This panel closes the rear opening of a welding robot's base, 132 × 110 mm, and carries everything that plugs in there; 400 are needed a year. From the opening's centre (toward the robot's left, up), the base has M5 threads at (±75, ±50) behind a rubber gasket. A power socket at (0, -31) needs an 86 × 35 mm window and M4 screws at ±51.5, ±16 about its centre. A signal socket at (-32, 29) needs a 36 mm hole and M4 screws at ±20, ±20. A battery box needs a 10 mm lead hole at (34, 31) and M4 screws 21 mm above and below it. Inside go a circuit board on four pressed 4.2 mm stand-offs, at ±23.5, ±17.5 about (33, 28), an M6 cable post at (-40, -3) and two M4 earth screws. Plugs are pushed on by hand, in dust and spatter.

Everything mounts on one flat plate, so it is laser-cut from S235 steel with no bends. The thickness is 4 mm because the sockets, battery box and earth wires then screw straight into it: 4 / 0.7 gives nearly six turns of an M4 thread, with no loose nuts behind the panel.

The outline is 166 × 132 mm. It overlaps the opening by 17 mm at the sides and 11 mm above and below, which gives the gasket a closed land with the M5 screws in it. The window and the larger holes are cut by the laser. The small ones are drilled and tapped in a jig, so the threads and the press holes for the stand-offs are true to size.

The earth threads are at (8, -3) and (56, -3), in the band between the power socket and the board. Tumbling takes the burrs off, and zinc plating protects the steel while still letting the earth terminals make contact.

CAD program (CadQuery, mm):

```python
"""Connector panel, in the base's frame: x forward, y to the robot's left, z up from under the feet. The centre of the opening, from which the brief measures, lies at x -205, y 0, z 91."""

import cadquery as cq

CLEAR = {3: 3.4, 4: 4.5, 5: 5.5, 6: 6.6, 8: 9, 10: 11, 12: 13.5, 16: 18}
GASKET_GAP = 0.8


def corners_of(du, dv, centre=(0, 0)):
    return [(centre[0] + su * du, centre[1] + sv * dv) for su, sv in ((1, 1), (-1, 1), (-1, -1), (1, -1))]


BOX_BACK = -205
WINDOW_Z = (36, 146)
PANEL_Z, PANEL_T, PANEL_IN = sum(WINDOW_Z) / 2, 4, BOX_BACK - GASKET_GAP
PANEL_OUT = PANEL_IN - PANEL_T
PANEL_SPOTS = corners_of(75, 50, (0, PANEL_Z))
POWER_AT = (0, 60)
POWER_WINDOW = (43, 17.5)
POWER_PITCH = (51.5, 16)
SIGNAL_AT, SOCKET_HOLE, SOCKET_PITCH = (-32, 120), 36, 20
SOCKET_SPOTS = corners_of(*POWER_PITCH, POWER_AT) + corners_of(SOCKET_PITCH, SOCKET_PITCH, SIGNAL_AT)
BATTERY_AT = (34, 122)
BATTERY_SPOTS = [(BATTERY_AT[0], BATTERY_AT[1] + s * 21) for s in (1, -1)]
BOARD_AT = (33, 119)
STANDOFF_D = 4.2
STANDOFF_SPOTS = corners_of(23.5, 17.5, BOARD_AT)
EARTH_SPOTS = [(8, 88), (56, 88)]
BASE_POST_AT = (-40, 88)

PANEL_PLANE = cq.Workplane("YZ", origin=(PANEL_OUT, 0, 0))

power_window = (
    PANEL_PLANE.center(*POWER_AT)
    .rect(2 * POWER_WINDOW[0], 2 * POWER_WINDOW[1])
    .extrude(PANEL_T)
    .edges("|X").fillet(2)
)

panel = (
    PANEL_PLANE.pushPoints([(0, PANEL_Z)])
    .rect(2 * 83, 2 * 66)
    .extrude(PANEL_T)
    .edges("|X").fillet(6)
    .cut(power_window)
    .pushPoints(PANEL_SPOTS).circle(CLEAR[5] / 2).cutThruAll()
    .pushPoints([SIGNAL_AT]).circle(SOCKET_HOLE / 2).cutThruAll()
    .pushPoints([BATTERY_AT]).circle(10 / 2).cutThruAll()
    .pushPoints([BASE_POST_AT]).circle(CLEAR[6] / 2).cutThruAll()
    # tapped M4
    .pushPoints(SOCKET_SPOTS + BATTERY_SPOTS + EARTH_SPOTS).circle(4 / 2).cutThruAll()
    .pushPoints(STANDOFF_SPOTS).circle(STANDOFF_D / 2).cutThruAll()
)

result = panel
```
